A wooden camera is held to its tripod by one 1/4-20 screw (ISO 1222), which enters this threaded piece from below. The piece sits in a 12 mm hole through a cherry board 12 mm thick. It may not stand below the board's underside, where the tripod's plate bears, and a carriage slides 6 mm above the board's top. Hard tightening, 1 N m, pulls it downward with about 790 N and tries to turn it in the wood. Screws are changed often and outdoors. The yearly need is 200.

The screw pulls down, so the piece goes in from above and hangs on a flange. At 20 mm across, the flange bears on 201 mm² round the 12 mm hole, and 790 N gives 3.9 MPa on the cherry. It is 2 mm thick, well inside the 6 mm of room.

The body is 12.1 mm across, a press fit in the hole, and knurled so that the wood holds it against the 1 N m. It is 11.8 mm long, which keeps its end 0.2 mm inside the board's underside, and a 0.5 mm chamfer starts it straight.

I turn it from free-cutting brass, which does not rust and threads cleanly. Boring, tapping, knurling and turning are done in one chucking, so thread and flange are square to each other. The thread runs right through, 13.8 mm, so a long tripod screw does not bottom.

The model, in CadQuery:

```python
"""Tripod socket."""

import cadquery as cq

CHANNEL_Z = 6
CHANNEL_H = 6
SOCKET_D = 12

TRIPOD_THREAD, SOCKET_L = 6.35, CHANNEL_Z + CHANNEL_H - 0.2  # 1/4-20 UNC tripod thread, ISO 1222

bore, body = TRIPOD_THREAD / 2, SOCKET_D / 2 + 0.05

# A half section of (radius, z) corners, revolved.
socket = (
    cq.Workplane("XZ")
    .polyline([
        (bore, -SOCKET_L),
        (body - 0.5, -SOCKET_L),
        (body, 0.5 - SOCKET_L),
        (body, 0),
        (10, 0),
        (10, 2),
        (bore, 2),
    ])
    .close()
    .revolve(360, (0, 0, 0), (0, 1, 0))
)

result = socket
```
